- Seats one outrunner motor at the end of a drone's arm. A second motor hangs below on an identical plate, and the two plates clamp the arm between them.
- Datum: rotor axis, x outward along the arm.
- Arm: 19.05 mm square tube, 1 mm wall, ending at x = 15 mm. Clamping must not crush it. Its top and bottom walls have a 5 mm hole on the rotor axis for the shaft ends. At x = ±9.5 mm the top wall has 3.3 mm holes for the upper motor's screws, whose heads lie inside the tube; the bottom wall has 6.5 mm holes, which let those screws in and take the heads of the lower motor's screws.
- M3 bolts in 8 mm round sleeves, as long as the tube is high, draw the plates together.
- Motor base: M3 threads at (±9.5, 0) and (0, ±8) mm. A 6.3 mm clip sticks out 0.9 mm below it, and the shaft end 2 mm.
- Load: up to 18 N along the axis from both motors, 0.24 N m of torque each.
- Outdoors, -10 to 45 °C. 16,000 a year.

Two plates have to grip a thin tube without squeezing it, so the bolts go round the tube and not through it. Three ears are enough, and three points cannot rock.

Two ears sit at (-15.5, ±15) mm, which leaves 1.5 mm between an 8 mm sleeve and the tube's side. The third, at (19.5, 0), clears the tube's end by 0.5 mm. The outline wraps these and the motor base closely, at 44 x 38 mm.

The material is 1.6 mm glass-epoxy, drilled and routed, which needs no form tool. An 8.5 mm centre bore clears the shaft clip. All four motor holes are drilled, but the pair along the arm does the work: screw heads on the other pair would run into the tube's side walls. The plate is symmetrical about the arm, so the same piece serves above and below.

CAD program (CadQuery, mm):

```python
"""Motor plate."""

import cadquery as cq

SHEET = 1.6  # black glass-epoxy (G10, FR4) without copper
M3_CLEAR = 3.3
EARS = [(-15.5, 15.0), (-15.5, -15.0), (19.5, 0.0)]
EAR_R, MOUNT_R, MOUNT_BORE = 4.5, 16.0, 8.5
MOTOR_HOLES = [(9.5, 0), (-9.5, 0), (0, 8.0), (0, -8.0)]  # M3 at 19 and 16 mm, the standard face of 22 mm outrunners

(x, y), _, tip = EARS
flank = MOUNT_R + 0.5
outline = (
    cq.Sketch()
    .polygon([
        (x - EAR_R, -y - EAR_R), (6, -flank), (tip[0] + EAR_R, -2.5),
        (tip[0] + EAR_R, 2.5), (6, flank), (x - EAR_R, y + EAR_R),
        (x - EAR_R, -y - EAR_R),
    ])
    .vertices("<<X[1]").fillet(MOUNT_R)
    .reset()
    .vertices("<X or >X").fillet(EAR_R)
    .reset()
)

plate = (
    cq.Workplane("XY")
    .placeSketch(outline)
    .extrude(SHEET)
    .faces(">Z").workplane(origin=(0, 0, 0))
    .pushPoints(EARS + MOTOR_HOLES)
    .hole(M3_CLEAR)
    .faces(">Z").workplane(origin=(0, 0, 0))
    .hole(MOUNT_BORE)
)

result = plate
```
